Needed: the middle length of a servo motor's housing, 30,000 a year. It holds the stator, takes away about 16 W of heat and keeps two end brackets in line. Heights run from its rear face; the front face is at 21.4 mm.
- Stator: 36.04 mm across, 16 mm long, front end at 19.6; it must not turn under 0.557 N m, hot or cold.
- Rear bracket: a 36 mm spigot, 1.5 mm long. Front bracket: a 35.7 mm spigot, 1.5 mm long. Both joints are sealed.
- Two M3 screws pass through at (-15.3, 15.3) and (15.3, -15.3).
- Two M4 mounting screws lie in front, on a 46 mm circle at 45° and 225°. Their 7 mm heads and the key need a clear way along the outside.
- The outside must match brackets 40 mm square with R3 corners.

Everything on the outside runs straight through, so one extruded section gives the rounded square, both key channels and the 3.4 mm screw holes. After sawing, only the ends and bores are machined. I take 6063-T6, which extrudes cleanly and conducts heat well.

The channels have a 4 mm radius about the M4 axes and leave 1 mm of wall over the stator; the flats have 2 mm. The main bore is 36 mm, so the stator sits with 0.04 mm of grip when the frame is shrunk on. Heating by 100 K opens the bore by 36 × 23e-6 × 100 = 0.08 mm, enough to slip it over. In service the aluminium grows more than the steel and loses about half the grip, so retaining compound goes in as well.

At 19.6 mm the bore steps down to 35.7. The 0.15 mm shoulder stops the stator, and the last 1.8 mm takes the front spigot. Lead-ins of 0.3 mm at both ends guide the parts in.

The part in CadQuery (millimetres):

```python
"""Stator frame. It stands on its rear face, at z = 0; names that end in _Z count from the motor's mounting face, 28 mm in front of that."""

import math
import cadquery as cq

SIDE = 40
CORNER_R = 3
EDGE_R = 0.5
FRAME_FRONT_Z = -6.6
FRAME_REAR_Z = -28
RELIEF_R = 4  # channel for an M4 cap screw and its key
RELIEF_FLARE = 8
LEAD_IN = 0.3
CLEAR_D = {2: 2.4, 3: 3.4}
BOLT_CIRCLE = 46
EAR_ANGLES = (45, 225)
STATOR_D = 36
FRAME_STEP_D = 35.7  # its shoulder stops the stator
TIE_SPOTS = [(-15.3, 15.3), (15.3, -15.3)]  # the M3 screws pass right through, wholly outside the sealed spigots
SHEETS = 32
SHEET_T = 0.5
STACK = SHEETS * SHEET_T
STACK_Z = -16.4  # its middle
FRAME_L = FRAME_FRONT_Z - FRAME_REAR_Z
STACK_FRONT_Z = STACK_Z + STACK / 2


def polar(r, angle):
    return r * math.cos(math.radians(angle)), r * math.sin(math.radians(angle))


def half_section(points):
    """The section of a round feature, as (radius, z) corners."""
    return cq.Workplane("XZ").polyline(points).close()


def reliefs(radius, flare):
    """The two channels for the M4 screws and their key."""
    half = 45 + flare
    root = BOLT_CIRCLE / 2 - radius / math.sin(math.radians(half))
    reach, spread = polar(SIDE / 2, half)
    channel = (
        cq.Workplane("XY")
        .polyline([(root, 0), (root + reach, -spread), (root + reach, spread)])
        .close()
        .extrude(FRAME_L)
        .edges("|Z and <X")
        .fillet(radius)
    )
    both = cq.Workplane("XY")
    for angle in EAR_ANGLES:
        both = both.add(channel.rotate((0, 0, 0), (0, 0, 1), angle))
    return both.combine()


FRAME_SHOULDER = STACK_FRONT_Z - FRAME_REAR_Z
FRAME_BORE = [(STATOR_D / 2 + LEAD_IN, 0), (STATOR_D / 2, LEAD_IN), (STATOR_D / 2, FRAME_SHOULDER), (FRAME_STEP_D / 2, FRAME_SHOULDER),
              (FRAME_STEP_D / 2, FRAME_L - LEAD_IN), (FRAME_STEP_D / 2 + LEAD_IN, FRAME_L)]

frame = (
    cq.Workplane("XY")
    .rect(SIDE, SIDE)
    .extrude(FRAME_L)
    .edges("|Z")
    .fillet(CORNER_R)
    .cut(reliefs(RELIEF_R, RELIEF_FLARE))
    .edges("|Z")
    .filter(lambda e: e.Center().x * e.Center().y > 0 and max(abs(e.Center().x), abs(e.Center().y)) > SIDE / 2 - 0.01)
    .fillet(EDGE_R)
    .faces(">Z")
    .workplane(origin=(0, 0, 0))
    .pushPoints(TIE_SPOTS)
    .hole(CLEAR_D[3])
    .cut(half_section([(0, 0), *FRAME_BORE, (0, FRAME_L)]).revolve(360, (0, 0), (0, 1)))
)

result = frame
```
